For a flat keyboard we need the standard square key that the finger presses.

Datum: the underside of the key's top at rest, z 0, on the key's axis.
- Pitch 19 both ways; neighbouring keys must not touch. A shut lid comes down to z 2.2.
- Guide: an ABS hole 9.1 square, from z -2.2 down to z -8.5. Below that, two opposite sides have windows 4.6 wide, under whose upper edge the key can be held.
- Spring: a silicone dome on the axis. Its top is 3.5 across and meets the key at z -8.5. Its foot is 6.2 across, on a sheet at z -11.7.
- Travel 2.2, ending on the guide's top; force 0.7 N. The key must slide without sticking when pressed near a corner.
- It is pushed in from above and must not fall out.
- 65 in each keyboard, 46 light and 19 dark: 195,000 a year.

At 195,000 a year, a one-piece injection moulding is the clear choice. Acetal slides well on ABS and is springy enough for a snap.

The top is 18.4 square, which leaves 0.6 between keys, and 1.2 thick with a bevelled edge.

Three parallel blades, each 9 x 1.2, form the stem. They fill the square guide without a thick block that would sink as it cools. The middle blade ends at z -8.5 and presses the dome. The outer two run on to z -9.4 and pass beside the dome's foot with 0.3 to spare. Pressed down by 2.2, they stop 0.1 above the sheet.

Each outer blade carries a barb 4 wide, which sits in a window and catches about 0.4 under the guide's edge. Its sloping underside lets the key snap in from above. Blades have 0.6 degrees of draft.

The part in CadQuery (millimetres):

```python
"""Key. A flat cap; z = 0 is its underside. The stem's middle blade presses the dome; the outer two pass beside it and snap under the guide's edge."""

import cadquery as cq

U = 19
KEY_GAP = 0.6
KEY_Z = 21
CAP_T = 1.2
CAP_RIM = 0.8
STEM, BLADE, STEM_Z, BARB, BARB_W = 9, 1.2, 10.4, 0.45, 4
FRAME_Z = 11.3
DRAFT = 0.6
CAP_Z = KEY_Z - CAP_T

w, d = U, U
length, catch = CAP_Z - STEM_Z, FRAME_Z - CAP_Z

key = (
    cq.Workplane("XY")
    .placeSketch(cq.Sketch().rect(w - KEY_GAP, d - KEY_GAP).vertices().fillet(1.5))
    .extrude(CAP_RIM, taper=1)
    .faces(">Z")
    .wires()
    .toPending()
    .extrude(CAP_T - CAP_RIM, taper=50)
)

for blades, depth in ((1, catch), (2, -length)):
    key = key.union(
        cq.Workplane("XY")
        .rarray(1, STEM - BLADE, 1, blades)
        .rect(STEM, BLADE)
        .extrude(depth, taper=DRAFT)
    )

barb = (
    cq.Workplane("YZ")
    .polyline([
        (STEM / 2 - 0.2, catch),
        (STEM / 2 + BARB, catch),
        (STEM / 2 + BARB - 0.02, catch - 0.15),
        (STEM / 2 - 0.2, -length),
    ])
    .close()
    .extrude(BARB_W / 2, both=True)
)
key = key.union(barb).union(barb.mirror("XZ"))

result = key
```
